Each rear wheel of a 260 kg mower hangs from the frame on one upright plate. Take the axle centre as datum, 170 mm above the ground. The plate ends under a frame pad 235 mm above it. A 5 mm gusset stands against the middle of its inner face, down to 130 mm below the pad. A gearmotor inside and a bearing housing outside, whose 76 mm spigot enters the plate, share four M8 screws on a 100 mm circle, at 45°. A round motor cover, 198 mm across, seals on the inner face with six M5 screws on a 186 mm circle, the first level with the axle. The tyre's near side is 25 mm from the inner face. The wheel's centre is 92 mm out and carries 765 N, with 460 N sideways at the ground. Keep 60 mm clear of the ground. 40 a year.

Just under the gusset, 105 mm above the axle, the plate stands alone. Side force and wheel weight bend the plate there with 460 x 0.275 + 765 x 0.088 = 194 N m. A section 200 mm wide and 8 mm thick has 2133 mm³, so it sees 91 MPa. In 6 mm it would be 162 MPa, which leaves little for bumps in S235.

The foot is a 100 mm radius about the axle. It backs the whole cover flange and still clears the ground by 70 mm. The 8 mm also gives the M5 cover screws enough thread, so no nuts are needed behind the wheel.

Above the cover, two 50 x 90 mm windows save about 0.5 kg. They leave a 60 mm web in the middle for the gusset to stand on. The blank is laser-cut flat, and only the six threads are added afterwards.

The model, in CadQuery:

```python
"""Drive bracket. About the axle; +y is up."""

import cadquery as cq

LOW_Z = 410
TYRE_D = 340
AXLE_Z = TYRE_D / 2
BRACKET_T = 8
BRACKET_W = 200
BRACKET_R = 100
DRIVE_PAD_T = 5
BRACKET_TOP = LOW_Z - DRIVE_PAD_T
GEAR_PCD = 100
AXLE_SPIGOT = 76
COVER_PCD = 186

windows = (
    cq.Workplane("XY")
    .pushPoints([(-55, 165), (55, 165)])
    .rect(50, 90)
    .extrude(BRACKET_T)
    .edges("|Z")
    .fillet(15)
)

result = (
    cq.Workplane("XY")
    .moveTo(BRACKET_W / 2, 0)
    .lineTo(BRACKET_W / 2, BRACKET_TOP - AXLE_Z)
    .lineTo(-BRACKET_W / 2, BRACKET_TOP - AXLE_Z)
    .lineTo(-BRACKET_W / 2, 0)
    .threePointArc((0, -BRACKET_R), (BRACKET_W / 2, 0))
    .close()
    .extrude(BRACKET_T)
    .faces(">Z")
    .workplane(origin=(0, 0, 0))
    .hole(AXLE_SPIGOT + 0.3)
    .faces(">Z")
    .workplane(origin=(0, 0, 0))
    .polarArray(GEAR_PCD / 2, 45, 360, 4)
    .hole(9)
    .faces(">Z")
    .workplane(origin=(0, 0, 0))
    .polarArray(COVER_PCD / 2, 0, 360, 6)
    .hole(5)
    .cut(windows)
)
```
